The right wing's control flap is made in two lengths. Yours is the outer one. u runs outward along the hinge line from the inner end of the flap's opening in the wing; v runs aft from that line.

The inner length ends at u = 311.7 as a wedge with 0.8 mm walls, open inside from v = 8. Ahead of v = 4.5 it stops at u = 307.2, which leaves room for a bracket between the two lengths. The servo drives that length, so yours passes its load inward: 3.4 N of air load, 0.08 N·m about the hinge. It swings ±21°.

A 2 mm wire, pushed in from the tip, is the hinge. Brackets 4 mm wide hold it at u = 309.5 and 602.9. The wing resumes at u = 618.9, cut along the airflow, 21° off square. The rear spar's face lies at v = −11, and the lips of the wing's skins reach back over the nose to v = −4.5.

To continue the wing's surface, the half thickness at the hinge falls from 6.8 to 5.7 mm outward, and the chord behind it from 49 to 40 mm. A blanking plug for a 6 mm hole sits on top at u 537, v 27.

−10 to 40 °C. 60 a year.

A hollow, tapering wedge with an internal hinge suits powder printing, which needs no tool for 60 a year. In PA12, 0.8 mm walls are enough for 3.4 N and keep the flap light behind its hinge.

The nose is round about the hinge line, so its gap to the wing stays constant as it swings. Near the brackets the nose is solid, with a bore reamed to 2.03 mm. A funnel 11 mm long leads the wire from the hollow into the inner bearing.

Nylon moves with temperature: 293 mm x 0.00011 x 30 K is about 1 mm. The inner end sits 0.3 mm from its bracket and locates the flap. The slot at the outer bracket has 1.5 mm on each side, and the tip stands 2.5 mm from the wing.

A 10 mm spigot enters the other length for gluing and carries the torque. Powder leaves through 4 mm holes at both ends. The trailing edge is 1.6 mm thick. The plug has its 6 mm hole.

The model, in build123d:

```python
"""Right outer elevon.

The finished part lies toward negative x: x = -u, y = v, and z points up from the hinge line.
"""

import functools
import math
from bisect import bisect
from build123d import *

UP, DOWN = 1, -1
RIM = 0.08  # half the glue line between an upper and a lower skin
ROOT, TIP = 270, 1361
ROOT_LEAD, ROOT_TRAIL = 279, 748
LEAD_SWEEP, TRAIL_SWEEP = 29, 19.3
THICKNESS, REFLEX, REFLEX_AT = 0.10, 0.115, 0.84  # reflexed section of 10 %
WING_WALL = 0.6
BODY_LEAD = [(0, 1), (35, 9), (70, 42), (100, 83), (130, 130), (160, 176), (190, 216), (230, 254), (ROOT, ROOT_LEAD)]
BODY_TRAIL = [(0, 1200), (28, 1140), (45, 1067), (62, 976), (80, 881), (100, 810), (130, 760), (170, 737), (220, 734), (ROOT, ROOT_TRAIL)]
CROWN = [(0, 80), (150, 100), (300, 104), (450, 94), (600, 75), (750, 55), (900, 43), (1050, 39), (1200, 39)]
BELLY = [(0, 58), (150, 69), (300, 72), (450, 71), (600, 68), (750, 55), (900, 44), (1050, 39), (1200, 39)]
SHOULDER = {UP: 2.5, DOWN: 2.9}  # how full the body stays before it sinks into the wing
NOSE_ROUND, TAIL_ROUND = {UP: 105, DOWN: 125}, 130
ELEVON = (696, 1274)  # x of the ends on the hinge line
ELEVON_GAP = 2.5
ELEVON_WALL = 0.8
ELEVON_EDGE = 1.6
COVE_LIP = 4.5
HINGE_INSET = 16
HINGE_W = 4
HINGE_BORE = 2.03
HINGE_BLOCK = 40
HINGE_FUNNEL = 11
HINGE_PLAY, HINGE_FLOAT = 0.3, 1.5  # each side of a bracket: the middle one locates the elevon, which grows freely past the other two
ELEVON_CAP_AT, ELEVON_CAP = (537, 27), (10, 6)  # on the right elevon: along the hinge line and behind it; head and hole
HORN_X = 765
HORN_SEAT = -7
HORN_SCREWS = [(-6, 20), (6, 20)]
BASE = (Align.CENTER, Align.CENTER, Align.MIN)
TOP = (Align.CENTER, Align.CENTER, Align.MAX)
CUT = Mode.SUBTRACT


def tan(degrees):
    return math.tan(math.radians(degrees))


def faired(rows, at, first=None, last=None):
    """The value at `at` of a fair curve through rows, with the given slopes at its ends."""
    k = min(max(bisect([r[0] for r in rows], at) - 1, 0), len(rows) - 2)
    rate = lambda i: (rows[i + 1][1] - rows[i][1]) / (rows[i + 1][0] - rows[i][0])

    def slope(i):
        if i == 0:
            return rate(0) if first is None else first
        if i == len(rows) - 1:
            return rate(i - 1) if last is None else last
        before, after = rows[i][0] - rows[i - 1][0], rows[i + 1][0] - rows[i][0]
        return (rate(i - 1) * after + rate(i) * before) / (before + after)

    h = rows[k + 1][0] - rows[k][0]
    t = (at - rows[k][0]) / h
    return (1 - t) ** 2 * ((1 + 2 * t) * rows[k][1] + t * h * slope(k)) + t * t * ((3 - 2 * t) * rows[k + 1][1] + (t - 1) * h * slope(k + 1))


def lead(x):
    return ROOT_LEAD + (abs(x) - ROOT) * tan(LEAD_SWEEP) if abs(x) >= ROOT else faired(BODY_LEAD, abs(x), 0, tan(LEAD_SWEEP))


def trail(x):
    return ROOT_TRAIL + (abs(x) - ROOT) * tan(TRAIL_SWEEP) if abs(x) >= ROOT else faired(BODY_TRAIL, abs(x), 0, tan(TRAIL_SWEEP))


def naca(s):
    """Half the thickness of a NACA four-digit section of unit thickness, at the share s of its chord."""
    return 5 * (0.2969 * s**0.5 - 0.126 * s - 0.3516 * s**2 + 0.2843 * s**3 - 0.1036 * s**4)


def height(x, y, side):
    """How far the inner face of the skin lies above (UP) or below (DOWN) the parting plane."""
    front, back = y - lead(x), trail(x) - y
    if min(front, back) <= 0:
        return 0
    s = front / (front + back)
    chord = ROOT_TRAIL - ROOT_LEAD + (abs(x) - ROOT) * (tan(TRAIL_SWEEP) - tan(LEAD_SWEEP))
    wing = chord * (THICKNESS * naca(s) + side * REFLEX * s * (1 - s) * (REFLEX_AT - s) + 0.004 * s * math.sqrt(1 - s))
    if abs(x) >= ROOT:
        return wing
    share = (1 - (abs(x) / ROOT) ** SHOULDER[side]) ** 6
    pod = faired(CROWN if side == UP else BELLY, y) * math.sqrt(math.tanh(front / NOSE_ROUND[side]) * math.tanh(back / TAIL_ROUND))
    return wing + share * (pod - wing)


def hinge_y(x):
    return lead(x) + REFLEX_AT * (trail(x) - lead(x))


HINGE_SWEEP = math.degrees(math.atan2(hinge_y(TIP) - hinge_y(ROOT), TIP - ROOT))


def mirrored(part):
    with BuildPart() as right:
        add(part.mirror(Plane.YZ))
    return right.part


ELEVON_L = (ELEVON[1] - ELEVON[0]) / math.cos(math.radians(HINGE_SWEEP))
HINGES = (HINGE_INSET, ELEVON_L / 2, ELEVON_L - HINGE_INSET)  # along the hinge line


def elevon_sizes(u):
    """Radius of the nose, and chord behind the hinge line, at u from the inner end."""
    x = ELEVON[0] + u * math.cos(math.radians(HINGE_SWEEP))
    nose = RIM + height(x, hinge_y(x), UP) + WING_WALL
    chord = (trail(x) - hinge_y(x)) * math.cos(math.radians(TRAIL_SWEEP)) / math.cos(math.radians(HINGE_SWEEP - TRAIL_SWEEP)) + WING_WALL
    return nose, chord


def on_right_elevon(u, v):
    """The plane of its upper face."""
    nose, chord = elevon_sizes(u)
    fall = (nose - ELEVON_EDGE / 2) / chord
    return Plane((-u, v, nose - fall * v), z_dir=(0, fall, 1)).location


def elevon_section(u, wall=0):
    """Square to the hinge line: a round nose and a wedge."""
    nose, chord = elevon_sizes(u)
    edge = 0.4 if wall else ELEVON_EDGE / 2
    chord *= (nose - wall - edge) / (nose - ELEVON_EDGE / 2)
    with BuildSketch(Plane.YZ.offset(u), mode=Mode.PRIVATE) as section:
        with BuildLine():
            ThreePointArc((0, nose - wall), (wall - nose, 0), (0, wall - nose))
            Polyline((0, wall - nose), (chord, -edge), (chord, edge), (0, nose - wall))
        make_face()
    return section.sketch


def elevon_plan(inset):
    """Both ends run with the airflow; under the skins' lips the inner one is square, to pass the corner of the cove."""
    slant = tan(HINGE_SWEEP)
    with BuildSketch(mode=Mode.PRIVATE) as plan:
        corners = [(u + v * slant, v) for u, v in ((ELEVON_L - inset, -20), (ELEVON_L - inset, 80), (inset, 80), (inset, -COVE_LIP))]
        Polygon(*corners, (corners[-1][0], -20), align=None)
    return plan.sketch


HORN_U = (HORN_X - ELEVON[0]) / math.cos(math.radians(HINGE_SWEEP))
HORN_SCREW_Z = 3.6
ELEVON_SPLIT = HINGES[1] + HINGE_W / 2 + HINGE_PLAY


@functools.cache
def elevon():
    with BuildPart(mode=Mode.PRIVATE) as hollow:
        loft([elevon_section(u, ELEVON_WALL) for u in (-10, ELEVON_L + 30)], ruled=True)
        extrude(elevon_plan(ELEVON_GAP + 1.5), 20, both=True, mode=Mode.INTERSECT)
        with Locations([(u, 0) for u in HINGES]):
            Box(HINGE_BLOCK, 16, 30, mode=CUT)
        with Locations((HORN_U, HORN_SCREWS[0][1])):
            Box(20, 10, 30, mode=CUT)
    with BuildPart() as flap:
        loft([elevon_section(u) for u in (-10, ELEVON_L + 30)], ruled=True)
        extrude(elevon_plan(ELEVON_GAP), 20, both=True, mode=Mode.INTERSECT)
        with Locations((HORN_U, HORN_SCREWS[0][1], HORN_SEAT)):
            Box(20, 10, 4, align=BASE)
        add(hollow.part, mode=CUT)
        for u, play in zip(HINGES, (HINGE_FLOAT, HINGE_PLAY, HINGE_FLOAT)):
            with Locations((u, -5)):
                Box(HINGE_W + 2 * play, 19, 30, mode=CUT)
        with Locations(Plane.YZ):
            Cylinder(HINGE_BORE / 2, ELEVON_L, align=BASE, mode=CUT)
            with Locations([Pos(0, 0, u + e * HINGE_BLOCK / 2) * Rot(90 - 90 * e, 0, 0) for e, inner in ((1, HINGES[:2]), (-1, HINGES[1:])) for u in inner]):
                Cone(HINGE_BORE / 2, 4.5, HINGE_FUNNEL, align=TOP, mode=CUT)  # leads the wire in
            with Locations((13, 0, 0), (13, 0, ELEVON_L)):
                Cylinder(2, 24, mode=CUT)  # the powder leaves here
        with Locations([(HORN_U + u, v, HORN_SCREW_Z) for u, v in HORN_SCREWS]):
            Cylinder(2.4, 10, align=BASE, mode=CUT)
            Cylinder(1.25, 30, mode=CUT)
    return flap.part


@functools.cache
def make_left_outer_elevon():
    with BuildPart(mode=Mode.PRIVATE) as spigot:
        loft([elevon_section(ELEVON_SPLIT + u, wall) for u, wall in ((-10, ELEVON_WALL + 0.3), (1, ELEVON_WALL + 0.1))], ruled=True)
        loft([elevon_section(ELEVON_SPLIT + u, wall) for u, wall in ((0.1, ELEVON_WALL - 0.2), (6, ELEVON_WALL - 0.2))], ruled=True)
        with Locations((ELEVON_SPLIT, 21)):
            Box(30, 22, 30, mode=Mode.INTERSECT)
        with Locations(Plane.YZ * Pos(16, 0, ELEVON_SPLIT)):
            Cylinder(2, 30, mode=CUT)
    with BuildPart() as flap:
        add(elevon())
        split(bisect_by=Plane.YZ.offset(ELEVON_SPLIT), keep=Keep.TOP)
        add(spigot.part)
    return flap.part


with BuildPart() as flap:
    add(mirrored(make_left_outer_elevon()))
    with Locations(on_right_elevon(*ELEVON_CAP_AT)):
        Cylinder(ELEVON_CAP[1] / 2, 4, mode=CUT)

result = flap.part
```
